At each end of a linear axis a buffer catches the carriage. Design the bracket that holds it; 400 a year.

Datum: the beam's flat top, the buffer's back face and the buffer's centre line. The buffer is 45 mm across and its centre lies 53 mm above the beam. One central M6 screw holds it and reaches 14 mm into the bracket. The beam has two M8 threads, 16 mm either side of the centre line and 24 mm behind the back face.

The worst hit pushes the buffer straight back with 14 kN. The beam ends 66 mm behind the back face, and 32 mm is free on either side of the centre line. The axis stands in a dry hall.

A 14 kN push 53 mm above the beam tries to tip the bracket over its rear edge. The foot runs 53 mm back, 29 mm beyond the screws, so the pair pulls 14 × 53 / 29 = 26 kN.

I cast it in 42CrMo4 and temper it, because a rib and a thick boss come free in a casting. The upright is 12 mm thick, 50 mm wide and 77 mm high, and backs the whole buffer. An 8 mm rib runs down its back to the foot. Level with the screws, rib and foot carry 14 × 53 = 742 N m, roughly 600 MPa in compression, to be tested.

A boss behind the M6 thread makes it 20 mm long. The mould parts through the middle of the rib, with 1.5° of draft each way. The sole and the buffer's face carry 2.5 mm of stock and are milled. The screw seats are spot-faced 15 mm wide, clear of rib and upright.

The part in build123d (millimetres):

```python
"""Stop bracket."""

from build123d import *

CLEAR = {4: 4.5, 5: 5.5, 6: 6.6, 8: 9}
SINK_D = {5: 10, 6: 11, 8: 15}  # counterbores
STOP_W = 50
STOP_H = 77
STOP_T = 12
STOP_R = 14
STOP_FOOT_L = 53
STOP_FOOT_T = 10.5
DRAFT = 1.5
STOP_BOSS, STOP_BOSS_H, STOP_RIB, STOP_RIB_KNEE, STOP_RIB_TOE, STOP_FILLET, STOP_RIB_FILLET = 18, 8, 8, 30, 50, 3, 2
STOP_HOLE_X, STOP_HOLE_Y, STOP_SEAT, STOP_STOCK = 16, 24, 8.5, 2.5
BUFFER_Z = 53
FLOOR = (Align.CENTER, Align.CENTER, Align.MIN)
SIDES = (-1, 1)


def stop_casting(stock):
    """The bracket as cast, parted at x = 0, with stock on its sole and on the buffer's face."""
    back = -STOP_T
    crest = back - STOP_BOSS_H + 2
    with BuildPart() as web:  # the rib, with a rounded crest
        with BuildSketch(Plane.YZ):
            Polygon((0, 0), (0, BUFFER_Z), (crest, BUFFER_Z), (crest, STOP_RIB_KNEE), (-STOP_RIB_TOE, STOP_FOOT_T - 1), (-STOP_RIB_TOE, 0), align=None)
        extrude(amount=STOP_RIB / 2, both=True, taper=DRAFT)
        fillet(web.edges().filter_by(lambda e: abs((e @ 0.5).X) > STOP_RIB / 2 - 0.1 and (e @ 0.5).Y < back and (e @ 0.5).Z > STOP_FOOT_T), STOP_RIB_FILLET)
    with BuildPart() as casting:
        with BuildSketch(Plane.YZ) as side:
            Polygon((stock, -stock), (stock, STOP_H), (back, STOP_H), (back, STOP_FOOT_T), (-STOP_FOOT_L, STOP_FOOT_T), (-STOP_FOOT_L, -stock), align=None)
            fillet(side.vertices().sort_by_distance((back, STOP_FOOT_T, 0))[0], STOP_FILLET)
        extrude(amount=STOP_W / 2, both=True, taper=DRAFT)
        for way in SIDES:  # rounded top corners
            with BuildSketch(Plane.XZ):
                with Locations((way * (STOP_W - STOP_R) / 2, STOP_H - STOP_R / 2)):
                    Rectangle(STOP_R, STOP_R)
                with Locations((way * (STOP_W / 2 - STOP_R), STOP_H - STOP_R)):
                    Circle(STOP_R, mode=Mode.SUBTRACT)
            extrude(amount=STOP_FOOT_L, both=True, mode=Mode.SUBTRACT)
        add(web.part)
        with BuildSketch(Plane.XY.offset(BUFFER_Z)):
            Polygon((0, 0), (0, back - STOP_BOSS_H), (STOP_BOSS / 2 - 1, back - STOP_BOSS_H + 0.3), (STOP_BOSS / 2, back - STOP_BOSS_H + 1.3), (STOP_BOSS / 2, 0), align=None)
        revolve(axis=Axis((0, 0, BUFFER_Z), (0, 1, 0)))
        rib = casting.edges().filter_by(lambda e: abs(abs((e @ 0.5).X) - STOP_RIB / 2) < 0.1)
        fillet(rib.filter_by(lambda e: (e @ 0.5).Y > back - STOP_FILLET or (e @ 0.5).Z < STOP_FOOT_T), STOP_RIB_FILLET)
    return casting.part


casting = stop_casting(STOP_STOCK)
with BuildPart() as bracket:
    add(casting)
    Box(2 * STOP_W, 2 * STOP_FOOT_L, 2 * STOP_H, align=(Align.CENTER, Align.MAX, Align.MIN), mode=Mode.INTERSECT)
    with Locations(*[(side * STOP_HOLE_X, -STOP_HOLE_Y, STOP_SEAT) for side in SIDES]):
        Hole(CLEAR[8] / 2, STOP_FOOT_T)
        Cylinder(SINK_D[8] / 2, STOP_FOOT_T, align=FLOOR, mode=Mode.SUBTRACT)
    with Locations(Plane.XZ):
        with Locations((0, BUFFER_Z)):
            Hole(6 / 2)

result = bracket.part
```
